Please design the pin that joins a counterbalance rod to a robot's aluminium link arm. Measure everything from the seat on the outer ear, a spot face 62 mm across and 2 mm deep. The outer ear is 34 mm thick. Then comes a 48 mm gap, in which the rod's eye sits centrally with a roller bearing of 35 mm bore and 36 mm width. The inner ear follows. A 35 mm reamed hole runs through all this to a depth of 104 mm, and an M12 thread continues from its floor for 26 mm. The rod pulls with 32 kN in fast moves, and with 47 kN before its relief disc bursts. The pin is put in from outside and must come out the same way. Quantity: 300 a year.

The pin is a short beam carried by two ears, loaded in the middle by the bearing. At 47 kN it bends to about 160 MPa and shears to about 30 MPa, so 42CrMo4 has ample reserve at the 35 mm that the bearing fixes.

It is turned from bar, and the journal is ground to 34.98 mm to slide through both ears and the bearing. It reaches 103 mm deep, 1 mm short of the floor, so that the head and not the tip finds its seat. That gives 21 mm of support in the inner ear.

The head is 58 mm across and 5 mm thick, and fits the spot face. A 13.5 mm hole runs the whole length for one long M12 screw into the thread behind. The hole takes only about 2% off the bending strength, because it lies along the middle.

Two M6 threads go right through the head, opposite each other on a 46 mm circle, for a puller that stands on the ear. Without them the pin would go in but couldn't be drawn out again: its long hole is plain, and the underside of the head lies 2 mm below the ear's face, where no puller gets behind it. Before the pin is pulled, the arm must be propped and the counterbalance's pressure let off, as the rod pulls at rest too.

The journal has a groove 2.5 mm wide and 0.3 mm deep right under the head. A grinding wheel can't reach into a sharp corner, and what it left there would keep the head off its seat. The groove's own corners are rounded by 0.2 mm at most, so that they clear the edge of the ear's hole.

The model, in CadQuery:

```python
"""Crank pin."""

import cadquery as cq

LEAD_IN = 0.5  # chamfer on seats and shaft ends
CRANK_PIN = [(6.75, -103), (17.49, -103), (17.49, -2.5), (17.19, -2.5), (17.19, 0), (29, 0), (29, 5), (6.75, 5)]  # with a groove under the head, where the grinding wheel runs out

# The edges of the narrow groove stay sharp.
crank_pin = (
    cq.Workplane("XZ")
    .polyline(CRANK_PIN)
    .close()
    .revolve(360, (0, 0, 0), (0, 1, 0))
    .edges("%CIRCLE")
    .filter(lambda e: e.radius() > 20 or abs(e.Center().z) > 3)
    .chamfer(LEAD_IN)
)

# M6, for a puller
crank_pin = (
    crank_pin.faces(">Z")
    .workplane(origin=(0, 0, 5))
    .pushPoints([(23, 0), (-23, 0)])
    .hole(6)
)

result = crank_pin
```
